The outer member of a robot's telescoping arm is gripped at the shoulder by a split clamp 50 mm long. Measured from the shoulder axis, it must reach 1,035 mm down, where the retracted hand lands on it, and 58 mm up to a cap with one 2.9 mm screw, 52 mm up on the chain's side. Inside slide a 25.4 mm square tube, centred 5 mm off the axis, and a chain whose outer corners lie 22.8 mm from it. At the shoulder a spindle with 18 mm spacers enters, its screw opposite. The chain's idler, 990.6 mm down, sits on a carrier held from the chain side by two M5 screws, 13 mm either side of it; this slides 7 mm down and 1 mm up to set the chain. With the square tube out, the idler must be within reach from the opposite side, in line with a 12.5 mm hole in the guide that is glued inside the lower end. Peak bending is 100 N m, in the plane square to the spindle. Two a year.

A round tube suits a split clamp and can hold a square slide with a chain beside it. The chain's corners need a bore above 45.6 mm; stock tube of 50.8 x 1.6 mm gives 47.6, about 1 mm clear each side.

It also carries the load: 100 N m / 2,949 mm³ = 34 MPa, against 276 for 6061-T6. Thicker wall would only add weight for the shoulder to lift.

It is sawn to 1,093 mm and drilled. The 19 mm holes pass the spindle's 18 mm spacers on one side and its screw on the other. They face along the spindle, on the neutral axis of bending, and lie within the clamp.

Near the lower end, two slots 5.5 mm wide allow the carrier's 8 mm of travel, so the chain is set from outside. They are cut on the router. Opposite them is the 12.5 mm access hole, and near the top, on the slots' side, a 3.2 mm hole for the cap's screw.

CAD program (FreeCAD, mm):

```python
"""Arm tube. z runs up from its lower end, so the shoulder axis lies at z = 1035; the chain's side is -y.

SHOULDER_Z, ARM_LOW, ARM_TOP and IDLER_Z are heights in the robot; less ARM_LOW, they are heights on the tube.
"""

import FreeCAD as App
import Part
from FreeCAD import Vector

CLEAR = {3: 3.4, 4: 4.5, 5: 5.5, 6: 6.6, 8: 8.4}
CHAIN_25 = dict(size="25", kg_per_m=0.14, pitch=6.35, roller=3.3, inside=3.2, wide=7.9, plate=5.8, waist=5.8, tooth=2.8, hub=12.7)  # ANSI 25
SHOULDER_Z = 1226
ARM_D = 50.8
ARM_WALL = 1.6
ARM_LOW = 191
ARM_TOP = 1284
ARM_BORE = ARM_D - 2 * ARM_WALL
INNER_TEETH = 12
INNER_LINKS = 324
IDLER_Z = SHOULDER_Z - (INNER_LINKS - INNER_TEETH) * CHAIN_25["pitch"] / 2
ACCESS_D = 12.5
SPINDLE_HOLE = 19
CARRIER_SCREWS = (-13, 13)
CARRIER_SLIDE = (-7, 1)
COLLAR_SPIGOT = 12


def bore(y, z, d, depth):
    """A hole that goes from y into the tube, along +y, at height z."""
    return Part.makeCylinder(d / 2, depth, Vector(0, y, z), Vector(0, 1, 0))


def slot(z, length, d, depth):
    """An upright slot that goes from the tube's axis along -y; length is between its end centres."""
    r = d / 2
    low, high = z - length / 2, z + length / 2
    a, b = Vector(r, 0, low), Vector(r, 0, high)
    c, e = Vector(-r, 0, high), Vector(-r, 0, low)
    wire = Part.Wire([
        Part.LineSegment(a, b).toShape(),
        Part.Arc(b, Vector(0, 0, high + r), c).toShape(),
        Part.LineSegment(c, e).toShape(),
        Part.Arc(e, Vector(0, 0, low - r), a).toShape(),
    ])
    return Part.Face(wire).extrude(Vector(0, -depth, 0))


COLLAR_SCREW_Z = ARM_TOP - COLLAR_SPIGOT / 2
CARRIER_SLOTS = [IDLER_Z + z + sum(CARRIER_SLIDE) / 2 for z in CARRIER_SCREWS]

tube = Part.makeCylinder(ARM_D / 2, ARM_TOP - ARM_LOW)
tube = tube.cut(Part.makeCylinder(ARM_BORE / 2, ARM_TOP - ARM_LOW))
tube = tube.cut(bore(-ARM_D, SHOULDER_Z - ARM_LOW, SPINDLE_HOLE, 2 * ARM_D))
tube = tube.cut(bore(-ARM_D, COLLAR_SCREW_Z - ARM_LOW, 3.2, ARM_D))
tube = tube.cut(bore(0, IDLER_Z - ARM_LOW, ACCESS_D, ARM_D))  # for reaching the idler
for z in CARRIER_SLOTS:
    tube = tube.cut(slot(z - ARM_LOW, CARRIER_SLIDE[1] - CARRIER_SLIDE[0], CLEAR[5], ARM_D))

result = tube
Part.show(result)
```
